In each end frame of an observatory's two roof shells, a diagonal has to carry roof loads from a curved rib down to an upright post, both of welded aluminium box section. Measured from the plane where the two shells meet and from the frame's lower edge (x outward, z up), the post's face is at x = 56 mm and the diagonal's centre line starts there at z = 130 mm and rises at 38° to the rib's inner face, a radius of 784 mm about x = 390, z = 100; a second strut lands on its upper edge about 876 mm along. The frame is 25 mm deep, and at least 8 mm of that must stay free on the outer side for insulation; a storm puts up to 2.3 kN along the diagonal, pushing or pulling, and 48 are needed a year.

A push of 2.3 kN over a metre makes buckling the question, and the frame leaves only 17 mm of depth. I take aluminium 6063-T6 box section of 40 × 15 mm with a 2 mm wall. It welds to its neighbours and leaves 10 mm for the insulation.

The length on the centre line is 994 mm. About its thin side the section has 7260 mm⁴, so with free ends it buckles at π² × 70 000 × 7260 / 994² = 5.1 kN, a little over twice the load. The welded ends add to that. The plain stress is 2300 / 204 = 11 MPa.

The piece is sawn with two mitres: 38° at the post, and 17° at the rib. The rib's face is curved, but over 40 mm a straight cut follows it closely enough for the weld.

The model, in FreeCAD:

```python
"""Shell brace, in coordinates of its own: x up its centre line from the post's face, y to its upper side, z across the frame's depth."""

import math
import FreeCAD as App
import Part
from FreeCAD import Vector


def sin(a):
    return math.sin(math.radians(a))


def cos(a):
    return math.cos(math.radians(a))


def tan(a):
    return math.tan(math.radians(a))


def polar(r, a, centre=(0, 0)):
    return (centre[0] + r * cos(a), centre[1] + r * sin(a))


SKIN = 0.8
THIN_WALL = 2
ARC_CENTRE = (390, 100)
ARC_R = 835
MEETING = 6
SHELL_BAR = 50
RIB_R = ARC_R - SKIN
BRACE_W = 40
BRACE_T = 15
BRACE_UP = 130
BRACE_SLOPE = 38


def strut(length, width, height, wall, start, end):
    """A box tube along x from 0 to length, its ends mitred about z."""
    y, z = width / 2, height / 2
    outline = Part.makePolygon([
        Vector(-y * tan(start), -y, -z),
        Vector(length - y * tan(end), -y, -z),
        Vector(length + y * tan(end), y, -z),
        Vector(y * tan(start), y, -z),
        Vector(-y * tan(start), -y, -z),
    ])
    outside = Part.Face(outline).extrude(Vector(0, 0, height))
    inside = Part.makeBox(length + 2 * width, width - 2 * wall, height - 2 * wall,
                          Vector(-width, wall - y, wall - z))
    return outside.cut(inside)


POST_EDGE = MEETING + SHELL_BAR
BRACE_FOOT = (POST_EDGE, BRACE_UP)


def brace_reach(offset):
    """How far a line along the brace, this far to its upper side, runs until it meets the rib."""
    start = Vector(*polar(offset, BRACE_SLOPE + 90, BRACE_FOOT)) - Vector(*ARC_CENTRE)
    along = start.dot(Vector(*polar(1, BRACE_SLOPE)))
    return -along + math.sqrt(along ** 2 - start.Length ** 2 + (RIB_R - SHELL_BAR) ** 2)


BRACE_L = (brace_reach(BRACE_W / 2) + brace_reach(-BRACE_W / 2)) / 2
BRACE_MITRES = (BRACE_SLOPE, math.degrees(math.atan((brace_reach(BRACE_W / 2) - brace_reach(-BRACE_W / 2)) / BRACE_W)))

result = strut(BRACE_L, BRACE_W, BRACE_T, THIN_WALL, *BRACE_MITRES)
Part.show(result)
```
